- The outer half of a toy robot's left leg, thigh and shin, with a fixed knee. It is fully on view, should look like armour and show no screw heads.
- Datum: the floor under the hip, on the plane where it meets the inner half; x outward, y back, z up.
- Ankle: a 6 mm stub on the foot, at y = 0, z = 48, reaches from x = 12 to 19.5. The foot rocks 10° each way.
- A 6.5 mm coil spring, centred on x = 0, pushes up at y = 24.4, z = 69 with up to 15 N and rocks with the foot.
- A 4 mm steel pin at y = -16, z = 168 ends at x = 5.2 and presses sideways with up to 11 N.
- Two axle ends with 9 mm clips, at y = 0 and 16, z = 168, reach x = 4 and must stay free.
- A link hangs on the rear axle and runs down inside the leg to the foot at y = 16, z = 48, bowed 5 mm forward to pass the knee. It reaches x = 4.5 and, with its axle, rides 2.8 mm up and down. It must stay free, and so must the two leads to the foot's motor.
- Trim parts are glued on at knee and ankle.
- 100,000 a year.

Since the knee never bends, thigh and shin can be one ABS moulding with 1.8 mm walls. The curved skin leans 2.6° for release, and its raised plates and fins all face the way the mould opens.

Three bosses for 2.6 mm screws stand inside, each with a 1 mm spigot that locates it in the other half. The screws enter from the inner side, so this face stays clean. Two pegs line up the rims.

The ankle turns in a 9.2 mm boss with a bore of 6.25 mm, narrowing with the stub's own draft. The spring's seat has a shallow crest in its middle, so the spring can rock instead of bending.

The steel pin's end lies in a 4.12 mm hole in a boss, which a rib ties to the thigh wall against the 11 N. Holes of 3.5 mm take the pegs of the glued trim.

CAD program (CadQuery, mm):

```python
"""Left leg outer."""

import math
import cadquery as cq

leg_x, hip_z, ankle_z = 40, 168, 48
wall = 1.8
lean = 0.045  # draft of sculpted skins, 2.6 degrees
slope = 0.026  # draft of plain outer faces, 1.5 degrees
taper = 0.011  # draft of ribs, bosses and bores, 0.6 degrees
play = 0.25
SIDE = cq.Plane.named("YZ")


def sin(degrees):
    return math.sin(math.radians(degrees))


def cos(degrees):
    return math.cos(math.radians(degrees))


def sheet(*points):
    return cq.Face.makeFromWires(cq.Wire.makePolygon(points, close=True))


def eased(rows):
    """More rows, on curves that pass through the given ones and never overshoot them."""
    steps = [math.hypot(b[0] - a[0], max(abs(q - p) for p, q in zip(a[1:4], b[1:4]))) for a, b in zip(rows, rows[1:])]
    rates = [[(q - p) / h for p, q in zip(a, b)] for a, b, h in zip(rows, rows[1:], steps)]
    slopes = [rates[0], *([2 * p * q / (p + q) if p * q > 0 else 0 for p, q in zip(a, b)] for a, b in zip(rates, rates[1:])), rates[-1]]
    out, count = [], 2 * len(rows) + 1
    for i in range(count):
        s, k = i * sum(steps) / (count - 1), 0
        while k < len(steps) - 1 and s > steps[k]:
            s, k = s - steps[k], k + 1
        t, h = s / steps[k], steps[k]
        out.append([(1 + 2 * t) * (1 - t) ** 2 * a + t * (1 - t) ** 2 * h * p + t * t * (3 - 2 * t) * b + t * t * (t - 1) * h * q for a, b, p, q in zip(rows[k], rows[k + 1], slopes[k], slopes[k + 1])])
    return out


def flare(rows, k):
    """How fast a body grows at row k: toward -u, toward +u and in height."""
    a, b = rows[max(k - 1, 0)], rows[min(k + 1, len(rows) - 1)]
    return (a[1] - b[1]) / (b[0] - a[0]), (b[2] - a[2]) / (b[0] - a[0]), (b[3] - a[3]) / (b[0] + b[3] * b[5] - a[0] - a[3] * a[5])


def shrunk(rows, by, ends):
    """The rows of the body that lies `by` under the skin. ends: 1 moves that end in as well, 0 leaves it, -1 runs out past it."""
    out = []
    for k, (v, u0, u1, h, n, rise, skew) in enumerate(rows):
        rates = flare(rows, k)
        move = by * sum(s / math.hypot(1, s) for s in rates) / 3
        if k in (0, len(rows) - 1):
            move = by * math.hypot(1, rise, skew) * (ends[0] if k == 0 else -ends[1])
        back, fore, top = (by * math.hypot(1, s) - s * move for s in rates)
        out.append([v + move + rise * by * (0 < k < len(rows) - 1), u0 + back, u1 - fore, h - top, n, rise, skew])
    return [out[0], *(r for r in out[1:-1] if out[0][0] + 0.5 < r[0] < out[-1][0] - 0.5), out[-1]]


def hull(rows, inset=0.0, ends=(1, 1)):
    """Half a sculpted body, lofted along v on its seam. A row is (v, u0, u1, height, fullness, rise, skew):
    fullness 2 is an ellipse and 5 nearly square; rise tilts the section toward +v with w, and skew with u."""
    rows = [[*r, 0, 0][:7] for r in rows]
    rows = eased(shrunk(rows, inset, ends) if inset else rows)
    curves = []
    for k, (v, u0, u1, h, n, rise, skew) in enumerate(rows):
        mid, half = (u0 + u1) / 2, (u1 - u0) / 2
        draft = lean * min(math.hypot(1, max(map(abs, flare(rows, k)[:2]))), 2)
        points = []
        for i in range(17):
            c, s = cos(i * 11.25), abs(sin(i * 11.25)) * (0 < i < 16)
            r = (abs(c) ** n + s**n) ** (-1 / n)
            u, w = (half - draft * h * r * s) * r * c, h * r * s
            points.append(SIDE.toWorldCoords((mid + u, v + rise * w + skew * u, w)))
        ways = [SIDE.toWorldCoords((-draft, rise * way - skew * draft, way)) * (h * math.pi / 16) for way in (1, -1)]
        curves.append(cq.Edge.makeSpline(points, tangents=ways, parameters=[float(i) for i in range(17)], scale=False))
    loft = cq.Solid.makeLoft([cq.Wire.assembleEdges([c]) for c in curves])
    skin = [f for f in loft.Faces() if f.geomType() != "PLANE"]
    ends_of_skin = (curves[0], curves[-1])
    chords = [cq.Edge.makeLine(c.startPoint(), c.endPoint()) for c in ends_of_skin]
    caps = [cq.Face.makeFromWires(cq.Wire.assembleEdges([c, chord])) for c, chord in zip(ends_of_skin, chords)]
    rims = [e for f in skin for e in f.Edges() if abs(e.Center().x) < 1e-4]
    floor = cq.Face.makeFromWires(cq.Wire.assembleEdges([*rims, *chords]))
    return cq.Workplane(obj=cq.Solid.makeSolid(cq.Shell.makeShell([*skin, *caps, floor])))


def pad(corners, *levels):
    """An outline of (u, v) or (u, v, radius) corners, extruded through levels of (w, inset): drafted, stepped or bevelled."""
    flat = [cq.Vector(c[0], c[1]) for c in corners]
    turn = math.copysign(1, sum(a.cross(b).z for a, b in zip(flat, flat[1:] + flat[:1])))
    wires = []
    for w, inset in levels:
        ring = []
        for k, p in enumerate(flat):
            a, b = (p - flat[k - 1]).normalized(), (flat[(k + 1) % len(flat)] - p).normalized()
            inward = cq.Vector(-a.y - b.y, a.x + b.x) * (turn / (1 + a.dot(b)))
            p, convex = p + inward * inset, math.copysign(1, a.cross(b).z * turn)
            spots = [p]
            if len(corners[k]) == 3:
                r = max(corners[k][2] - convex * inset, 0.3)
                centre, run = p + inward * (r * convex), r * abs(a.cross(b).z) / (1 + a.dot(b))
                spots = [p - a * run, centre + (p - centre).normalized() * r, p + b * run]
            ring.append([SIDE.toWorldCoords((q.x, q.y, w)) for q in spots])
        edges = []
        for corner, after in zip(ring, ring[1:] + ring[:1]):
            if len(corner) == 3:
                edges.append(cq.Edge.makeThreePointArc(*corner))
            edges.append(cq.Edge.makeLine(corner[-1], after[0]))
        wires.append(edges)
    faces = [cq.Face.makeFromWires(cq.Wire.assembleEdges(edges)) for edges in (wires[0], wires[-1])]
    for low, high in zip(wires, wires[1:]):
        for a, b in zip(low, high):
            if a.geomType() == "LINE":
                faces.append(sheet(a.startPoint(), a.endPoint(), b.endPoint(), b.startPoint()))
            elif (a.arcCenter() - b.arcCenter()).cross(SIDE.zDir).Length < 1e-6:
                centre = a.arcCenter()
                way = (a.startPoint() - centre).cross(a.tangentAt(0))
                profile = sheet(centre, a.startPoint(), b.startPoint(), b.arcCenter())
                wedge = cq.Solid.revolve(profile, math.degrees(a.Length() / a.radius()), centre, centre + way)
                faces += [f for f in wedge.Faces() if f.geomType() in ("CONE", "CYLINDER")]
            else:
                faces.append(cq.Face.makeRuledSurface(a, b))
    return cq.Workplane(obj=cq.Solid.makeSolid(cq.Shell.makeShell(faces)))


def box(u0, u1, v0, v1, radius=None):
    return [(u, v, radius) if radius else (u, v) for u, v in ((u0, v0), (u1, v0), (u1, v1), (u0, v1))]


def rib(corners, tip, root):
    """An outline that has its size at w = tip and grows by its draft toward w = root."""
    return pad(corners, (tip, 0), (root, -taper * abs(root - tip)))


def block(corners, base, top, inset=0.0, bevel=0.0):
    """A drafted block with a bevelled top; inset gives the room inside it."""
    if bevel <= 0.6 * inset:
        return pad(corners, (base, inset), (top - inset, inset + slope * (top - inset - base)))
    edge, fall = bevel - 0.6 * inset, slope * (top - bevel - base)
    return pad(corners, (base, inset), (top - inset - edge, inset + fall), (top - inset, inset + fall + edge))


def turned(at, *levels):
    """A round body about the w axis at (u, v), through levels of (w, diameter)."""
    plane = cq.Plane(
        origin=SIDE.toWorldCoords((*at, 0)),
        xDir=SIDE.toWorldCoords((cos(37), sin(37), 0)),
        normal=SIDE.toWorldCoords((sin(37), -cos(37), 0)),
    )
    profile = [(0, levels[0][0]), *((d / 2, w) for w, d in levels), (0, levels[-1][0])]
    return cq.Workplane(plane).polyline(profile).close().revolve(360, (0, 0, 0), (0, 1, 0))


def post(at, d, tip, root):
    """A boss or a bore that has its diameter at w = tip and grows by its draft toward w = root."""
    return turned(at, (tip, d), (root, d + 2 * taper * abs(root - tip)))


def rod(at, d, start, end):
    return turned(at, (start, d), (end, d))


pilot_d = 2.15
boss_d, spigot = 5.4, 1
deep, core_pin = 70, 18  # past any skin; the longest core pin


def blind(at, d, mouth, depth):
    """A hole with a lead-in, which narrows by its draft."""
    return turned(at, (mouth - 0.1, d + 0.7), (mouth + 0.3, d), (mouth + depth, d - 2 * taper * (depth - 0.3)))


def screw_boss(at, tip):
    return post(at, boss_d, tip, deep).cut(blind(at, pilot_d, tip, core_pin))


def dowel(at):
    """A locating peg on a solid post."""
    return turned(at, (-2.5, 1.8), (-2.1, 2.45), (0, 2.52), (0, 3.6), (deep, 3.6 + 2 * taper * deep))


thigh_rows = [(112, -22.5, 19, 17, 2.5, 0.72), (122, -24.5, 22, 20, 2.5, 0.52), (138, -25.5, 24, 21, 2.6, 0.15), (160, -25, 25, 20.5, 2.8, 0), (172, -23.5, 24, 19.5, 2.9, -0.03), (180, -19, 19, 17, 2.8, -0.08), (185, -11, 11, 13, 2.6, -0.12), (187, -5, 5, 8, 2.4, -0.15)]
knee_rows = [(100, -19.5, 17.5, 10.5, 3), (118, -19.5, 17.5, 10.5, 3), (136, -19.5, 17.5, 10.5, 3)]
shin_rows = [(28, -23.5, 38, 25, 2.4, 0, -0.2), (60, -22.5, 32, 24, 2.4, 0, -0.15), (85, -22.5, 27, 22, 2.4, 0, -0.04), (103, -23, 22, 20.5, 2.6, -0.01), (109, -22, 21, 19.5, 2.6, -0.03)]
fin_rows = [(46, 17.5, 26, 23.6, 4), (58, 18, 25, 23, 4, -0.02), (74, 18, 24, 19.5, 4, -0.02), (90, 17, 22.5, 13, 4, -0.02)]
shin_hem = [(-40, 49), (50, 31), (50, 0), (-40, 0)]
guard_outline, guard_w = [(-14, 119), (-27.5, 114, 2), (-31, 104, 3), (-28.5, 92, 2), (-14, 92)], 6.5
thigh_plate, thigh_bar = [(-11, 138, 5), (13, 138, 5), (13, 181, 11), (-11, 181, 11)], box(-3, 7, 144, 172, 3.5)
thigh_front = [(-40, 122), (-10, 134), (-10, 171, 5), (-40, 171)]
knee_at, knee_d, knee_w = (1, 109.5), 21, 12
cap_at = (22, 40)
cap_d = 25
cap_w = 25
cap_room_d = 15.6, 20.4  # inside the boss that carries a cap: at its floor, and toward the seam
gate_land = box(-2, 2, 186, 187.1)  # a flat on top of the thigh, under the pelvis, for the mould's gate
leg_screws, leg_dowels = [(-17, 148), (-15, 99), (-8, 61)], [(21, 76), (6, 181)]
peg_d = 3.5
knee_peg, strap_pegs = (1, 114.5), [(22, 42), (-12, 50)]
ankle = (0, ankle_z)
ankle_stub_d = 6
drive_r, drive_pin_d, drive_pin_length, drive_pin_x = 16, 4, 40, 5.2  # the steel pin that works rocker and arm rod
heel_spring_y = 24.4
heel_spring_d = 6.5
heel_spring_top = 69


def leg_body(inset):
    leg = hull(thigh_rows, inset)
    if not inset:
        leg = leg.union(hull(thigh_rows, -0.6, (-1, 1)).intersect(block(thigh_front, 0, 30)))
    leg = (
        leg.union(block(thigh_plate, 8, 21.8, inset, 1.2))
        .union(block(thigh_bar, 12, 24.3, inset, 1))
        .union(hull(knee_rows, inset))
        .union(hull(shin_rows, inset, (-1, 1)))
        .union(block(guard_outline, 0, guard_w, inset, 0.8))
        .union(post(knee_at, knee_d + 2.5 - 2 * inset, knee_w - inset, 5))
    )
    if inset:  # leans where it runs out at the hem
        return leg.union(turned(cap_at, (cap_w - inset, cap_room_d[0]), (3, cap_room_d[1])))
    return leg.union(post(cap_at, cap_d - 4, cap_w, 3)).union(hull(fin_rows)).cut(rib(shin_hem, 0, 40))


def leg_half():
    drive_at, pin_end = (-drive_r, hip_z), drive_pin_x + drive_pin_length - leg_x
    proud = [screw_boss(at, -spigot) for at in leg_screws] + [dowel(at) for at in leg_dowels]  # these stand past the seam
    inside = [*proud, post(ankle, ankle_stub_d + 3.2, tower_w + 0.4, deep)]
    y, z, r = heel_spring_y, heel_spring_top, heel_spring_d / 2 + 0.2
    inside += [rib([(y - r - 1.8, z - 3), (y - r - 0.6, z - 3), (y - r, z + 0.7), (y, z), (y + r, z + 0.7), (y + r, z - 3), (40, z - 3), (40, z + 2), (y - r - 1.8, z + 2)], 0, deep), rib(box(y - 2, 40, z - 2.8, z + 1), r, deep)]  # the heel spring's seat
    inside += [post(drive_at, drive_pin_d + 3.2, 0.1, deep), rib(box(-drive_r - 0.7, -drive_r + 0.7, 151.5, 186), 8.5, deep)]

    # the skin less its room, with the bosses and ribs inside it
    room = leg_body(wall).val().cut(*(feature.val() for feature in inside))
    half = leg_body(0).cut(cq.Workplane(obj=room))
    above = cq.Workplane("YZ").rect(800, 800).extrude(150)
    for feature in proud:
        half = half.union(feature.cut(above))
    half = half.union(rib(gate_land, 1.4, 0))

    half = half.cut(turned(ankle, (tower_w, ankle_stub_d + play + 1.4), (tower_w + 0.8, ankle_stub_d + play), (tower_w + 9, ankle_stub_d + play - 0.18)))
    half = half.cut(rod(knee_peg, peg_d, knee_w - 3, knee_w + 0.5))
    for at in strap_pegs:
        half = half.cut(rod(at, peg_d, 16, 30))
    return half.cut(blind(drive_at, drive_pin_d + 0.12, 0.1, pin_end)).cut(post(drive_at, 3, 13, 0))


tower_w = 12

result = leg_half()
```
